A robot's wrist swings ±120° in a fork. A reducer in one cheek fixes the axis; this piece carries the supporting bearing in the other cheek and must not pull the wrist off that axis.

Datum is the cheek's outer seat, 64 mm across, with six M3 threads on a 56 mm circle. From there a 48 mm bore goes 4.5 mm inward through the cheek. The bearing, 35 × 47 × 7 mm, begins 4.8 mm inward of the datum; its outer ring sits in the wrist, and a spring presses it outward with 43 N. The radial load is up to 0.7 kN. The wrist's cables pass through the middle and bend sharply just outside the cheek. The space is dry and covered. Make 400 a year.

The reducer already sets the axis, so the journal has to find its own place. Its pilot is 47.85 mm in the 48 mm bore. It floats by 0.15 mm until the bearing has lined it up, and then six M3 screws clamp the 63 mm flange.

I turn it from C45 and grind the bearing seat to 35.02 mm, so the inner ring sits tight. A 39 mm collar stops the ring 4.8 mm inward of the datum without touching the outer ring.

The bore is 29 mm, which leaves a 3 mm wall under the bearing. With 0.7 kN about 4 mm from the pilot, bending there is under 2 MPa, so the cables get the room. The inner end has a 1.5 mm chamfer. At the outer end the bore widens, and the 3.5 mm flange is opened to 40 mm and more, so the harness has room to turn sideways. It can still lie on three corners: at 29 and 33 mm across in the bore's mouth, and at 42 mm on the flange's outer face. The harness moves with every swing of the wrist and would chafe on sharp edges there, so all three are rounded to 1 mm.

The model, in CadQuery:

```python
"""J5 journal."""

import math
import cadquery as cq

LEAD_IN = 0.5
TIGHT = 0.02
CLEAR = {3: 3.4}
ring_bore, ring_d, ring_width = 35, 47, 7  # 6807
flange_d, flange_t, circle, screw, reach, bore = 63, 3.5, 56, 3, 6, 29
BEARING_PROUD = 1.2
JOURNAL_PLAY = 0.15  # a journal floats by this play until its bearing has lined it up and its screws are tight
HARNESS_R = 1  # rounds the corners of the mouth, where the moving harness can lie

seat, collar, pilot = (ring_bore + TIGHT) / 2, ring_bore / 2 + 2, (ring_d + 1 - JOURNAL_PLAY) / 2
step = BEARING_PROUD - reach
end = step - ring_width

bore_end = (bore / 2, -2)
mouth_edge = (bore / 2 + 2, 0)
flange_edge = (pilot - 3, flange_t)

outside = [
    (seat - LEAD_IN, end),
    (seat, end + LEAD_IN),
    (seat, step),
    (collar, step),
    (collar, -4),
    (pilot - LEAD_IN, -4),
    (pilot, LEAD_IN - 4),
    (pilot, 0),
    (flange_d / 2 - LEAD_IN, 0),
    (flange_d / 2, LEAD_IN),
    (flange_d / 2, flange_t - LEAD_IN),
    (flange_d / 2 - LEAD_IN, flange_t),
]
inside = [
    (bore / 2 + 1.5, end),
    (bore / 2, end + 1.5),
    bore_end,
    mouth_edge,
    (pilot - 4, 0),
    flange_edge,
]

# profile of (radius, z) about Z
body = (
    cq.Workplane("XZ")
    .polyline(outside + inside[::-1])
    .close()
    .revolve(360, (0, 0, 0), (0, 1, 0))
)

body = (
    body.edges("%CIRCLE")
    .filter(
        lambda e: any(
            math.dist((e.radius(), e.startPoint().z), corner) < 0.01
            for corner in (bore_end, mouth_edge, flange_edge)
        )
    )
    .fillet(HARNESS_R)
)

# flange screws
screw_holes = (
    cq.Workplane("XY")
    .polarArray(circle / 2, 30, 360, 6)
    .circle(CLEAR[screw] / 2)
    .extrude(flange_t + 1)
)

result = body.cut(screw_holes)
```
